An action camera in a soft cage must look 45° upward from the flat roof of a racing quadcopter; this piece sets that angle. Measure from the craft's centre, y aft, and from this piece's flat sole. The camera's axis starts at its back, at y = 18.3 and 20.6 mm up. The cage's underside lies 21.6 mm below that axis, in a recess 22 mm wide between bumpers 3 mm deeper, and begins 1.5 mm behind the camera. A rib, 4 mm long and flush with the bumpers, crosses the recess 17.75 mm ahead of the camera's back. A 15 × 1.8 mm strap goes round cage and wedge, 4.5 to 19.5 mm ahead of the back, and presses them together with 20 N. Two 2.5 mm cable ties at y = -17.5 and -4.5 hold the wedge down. A pilot camera's opening begins at y = -24. 300 a year.

The side view holds every function, so the wedge is one profile, 21 mm wide to enter the cage's recess. It prints on its side in PETG: no supports, and bending runs along the layers. At 300 a year a mould would not pay.

A triangular window lets the strap pass under the ramp and the ties over the 2 mm sole. The ramp's underside stands 2.4 mm proud of the bumpers. Without that, the strap would bear on the bumpers and not pull the wedge against the cage.

A groove with 0.2 mm of play on each side takes the rib and stops the cage sliding. A backstop, 16 mm high, 3 mm thick at its top edge and thicker below, supports the cage from behind.

Under the groove 2.2 mm remains. With 20 N there, on a 26 mm span, the stress is 20 × 26 / 4 / (21 × 2.2² / 6) = 8 MPa, a small part of what PETG bears.

CAD program (CadQuery, mm):

```python
"""Camera wedge. Lies on its side as it is printed: x is the craft's y, y is the height, z runs across."""

import math
import cadquery as cq

ARM_T = 4
PLATE_T = 1.6
POST_L = 35
BATTERY_H = 32
BATTERY_PAD = (38, 64, 4)  # the screw heads sink into it
STRAP_T = 1.2
Z_LOWER = STRAP_T + BATTERY_H + BATTERY_PAD[2]  # underside of the lower deck
Z_FLOOR = Z_LOWER + PLATE_T  # its upper side
Z_ARM = Z_FLOOR + ARM_T  # upper side of the arms
Z_UPPER = Z_FLOOR + POST_L
Z_ROOF = Z_UPPER + PLATE_T
CUBE_TILT = 45
CUBE_Y, CUBE_Z = 18.3, Z_ARM + 54.2  # middle of the back
CAGE_HALF, CAGE_L = 21.6, 37
CAGE_BACK = 1.5  # the cage reaches this far behind the camera
CAGE_MIDDLE = (CAGE_L - CAGE_BACK) / 2
CRUSH_GAP, CRUSH_SKIN = 1.4, 1.6  # slot and outer skin of each corner bumper
KEY_L = 4
KEY_PLAY = 0.2
BUMPER_HALF = CAGE_HALF + CRUSH_GAP + CRUSH_SKIN
WEDGE_W, WEDGE_FRONT, WEDGE_WALL, WEDGE_PAD_T = 21, -21.7, 2, 1
RAMP_UNDER = BUMPER_HALF + 2.4
BACKSTOP_H, BACKSTOP_T = 16, 3


def polar(r, angle):
    return cq.Vector(r * math.cos(math.radians(angle)), r * math.sin(math.radians(angle)))


def plan(points):
    return [(p.x, p.y) for p in points]


def in_wedge(up, ahead):
    """A point of the cage (up from its middle, ahead of the camera's back) as (y, height above the wedge's sole)."""
    return cq.Vector(CUBE_Y, CUBE_Z - Z_ROOF - WEDGE_PAD_T) + polar(up, 90 - CUBE_TILT) + polar(ahead, 180 - CUBE_TILT)


WEDGE_REAR = in_wedge(BACKSTOP_H - CAGE_HALF, -CAGE_BACK - BACKSTOP_T).x


def on_ramp(up, x):
    foot = in_wedge(up, 0)
    return x, foot.y + (foot.x - x) * math.tan(math.radians(CUBE_TILT))


inside = WEDGE_FRONT + WEDGE_WALL
under = on_ramp(-RAMP_UNDER, inside)
backstop = [(BACKSTOP_H - CAGE_HALF, -CAGE_BACK - BACKSTOP_T), (BACKSTOP_H - CAGE_HALF, -CAGE_BACK), (-CAGE_HALF, -CAGE_BACK)]
groove = [(up, CAGE_MIDDLE + side * (KEY_L / 2 + KEY_PLAY + flare)) for side in (-1, 1) for up, flare in ((-CAGE_HALF, 0.5), (-CAGE_HALF - 0.5, 0), (-BUMPER_HALF - KEY_PLAY, 0))[::-side]]
profile = [
    (WEDGE_FRONT, 0),
    (WEDGE_REAR, 0),
    *plan(in_wedge(*p) for p in backstop + groove),
    on_ramp(-CAGE_HALF, WEDGE_FRONT - 0.3),
    (WEDGE_FRONT - 1, 15),
]

# the strap and the two ties pass through it
window = (
    cq.Workplane("XY")
    .polyline([
        (inside, WEDGE_WALL),
        (inside + (under[1] - WEDGE_WALL) / math.tan(math.radians(CUBE_TILT)), WEDGE_WALL),
        under,
    ])
    .close()
    .extrude(WEDGE_W)
    .edges("|Z")
    .fillet(0.6)
)

wedge = (
    cq.Workplane("XY")
    .polyline(profile)
    .close()
    .extrude(WEDGE_W)
    .edges("|Z").edges(">Y")
    .fillet(1.5)
    .edges("|Z").edges(">X")
    .fillet(1)
    .cut(window)
)

result = wedge
```
